- Cross member between the two side frames of a small satellite, at the rear of each end; the same piece must fit both ends, one turned over. Four a year.
- Datum: middle of the outer face at its end edge; x across, y inward, z into the body.
- Frames: end bars 10 high with inner faces at x ±43; M2.5 screws at y 16.5, z 6. Rail flanges reach in to x ±41.5 and fill y up to 0.8.
- Solar panel on the outer face: M2.5 screws at x ±38, z 3.5.
- End plate on z = 0: M2 screws at x ±23.5, y 3.5.
- Two Ø3 rods end at z 7.25, y 6.135. Their x is −36.195 and 37.465 at one end of the satellite, mirrored at the other. Each pushes sideways with about 10 N at launch.
- An eight-sided box is lowered past the rib. Its flat side lies at y 6.5, and its slanted sides run from x ±25, y 6.5 to x ±42.5, y 24.

The rib has to hold four neighbours in a narrow strip outside the box. It is milled from 6061-T6 flat bar, 10 high like the frames' bars. The beam is 6 deep, which leaves the box 0.5.

An ear 5 thick at each end takes the frame screw. Its inner corner would just touch the box's slanted side, so it is cropped by 1, which opens a gap of 0.7. The ends step in to x ±41.4 to pass the rail flanges.

The rod seats reach y 7.7, further than the beam is deep. A 6 mm gusset between beam and ear gives them metal and stiffens the ear. Each seat is a slot, 3.1 wide with its end centres 1.27 apart, so it accepts either rod position and the piece can be turned over. At 3.5 deep it holds 2.75 of the rod and leaves 0.75 beyond its tip. Along x a slot stops its rod one way only. The other way both rods have 1.3 of play, and this rib doesn't take their push: the boards, clamped on all four rods, pass it to the front two, whose seats are round and then carry about 20 N each instead of 10.

The ear holes are drilled and tapped in a jig.

The model, in build123d:

```python
"""Rear end rib. Its seats are short slots, so that one piece suits the uneven hole pattern at both ends.
The end face is z = 0 and the rib lies below it, so the brief's z counts as negative here."""

import math
from build123d import *

WIDTH = 100
RAIL = 8.5
HALF = WIDTH / 2
RAIL_IN = HALF - RAIL
SEAT = 49  # the faces on which the solar panels lie
END_BAR, END_BAR_IN = 10, 43  # height and inner face of the end bars and end ribs
WINDOW_ROUND = 3.5
NOTCH_ROUND = 1.4
RAIL_GAP = 0.1  # between a rib and a rail's flange
EAR, EAR_REACH, GUSSET, RIB_NOTCH = 5, 19.5, 6, 4  # the ribs' ears, which take the frame screws
EAR_SCREW_Y, EAR_SCREW_DOWN = 32.5, 6
EAR_CROP = 1  # the slanted sides of the eight-sided box pass the ears by 0.7
ROD_SEAT, ROD_SEAT_DEPTH = 3.1, 3.5
DECK_SCREW = (45.5, 23.5)  # out from the middle, and along each side
DECK_THREAD = 4.8
PANEL_THREAD = 4.2
PITCH = {1.6: 0.35, 2: 0.4, 2.5: 0.45, 3: 0.5}
PANEL_SCREW_X = 38
PANEL_SCREW_IN = 3.5
ROD_Y = 42.865
REAR_RODS = (-36.195, 37.465)
DOWN = (Align.CENTER, Align.CENTER, Align.MAX)


def face_at(origin, out):
    """A place on a face that looks toward out; holes go in from there."""
    return Plane(origin, z_dir=out).location


def hole(d, depth):
    Cylinder(d / 2, depth, align=DOWN, mode=Mode.SUBTRACT)


def tapped(m, depth):
    """A blind thread, with its core hole two pitches deeper."""
    hole(m, depth)
    hole(m - PITCH[m], depth + 2 * PITCH[m])


def near(vertices, *points):
    return [v for v in vertices if any(math.dist((abs(v.X), v.Y), p) < 0.01 for p in points)]


def mirrored(half):
    return half + [(-x, y) for x, y in reversed(half)]


REAR_SEATS = (-REAR_RODS[0], REAR_RODS[1])
seats = REAR_SEATS

wide, ear_in, step = SEAT - END_BAR_IN, END_BAR_IN - EAR, RAIL_IN - RAIL_GAP
with BuildPart() as rib:
    with BuildSketch() as plan:
        Polygon(*mirrored([(step, 0), (step, RIB_NOTCH), (END_BAR_IN, RIB_NOTCH), (END_BAR_IN, EAR_REACH), (ear_in, EAR_REACH), (ear_in, wide + GUSSET), (ear_in - GUSSET, wide)]), align=None)
        chamfer(near(plan.vertices(), (ear_in, EAR_REACH)), EAR_CROP)
        fillet(near(plan.vertices(), (ear_in, wide + GUSSET), (ear_in - GUSSET, wide)), WINDOW_ROUND)
        fillet(near(plan.vertices(), (step, RIB_NOTCH)), NOTCH_ROUND)
    extrude(amount=-END_BAR)
    with BuildSketch(Plane.XY.offset(-END_BAR)):
        for k in (-1, 1):
            with Locations((k * sum(seats) / 2, SEAT - ROD_Y)):
                SlotCenterToCenter(seats[1] - seats[0], ROD_SEAT) if seats[1] > seats[0] else Circle(ROD_SEAT / 2)
    extrude(amount=ROD_SEAT_DEPTH, mode=Mode.SUBTRACT)
    with Locations(*[face_at((k * PANEL_SCREW_X, 0, -PANEL_SCREW_IN), (0, -1, 0)) for k in (-1, 1)]):
        tapped(2.5, PANEL_THREAD)
    with Locations(*[face_at((k * END_BAR_IN, SEAT - EAR_SCREW_Y, -EAR_SCREW_DOWN), (k, 0, 0)) for k in (-1, 1)]):
        hole(2.5, EAR)
    with Locations(*[(k * DECK_SCREW[1], SEAT - DECK_SCREW[0], 0) for k in (-1, 1)]):
        tapped(2, DECK_THREAD)

result = rib.part
```
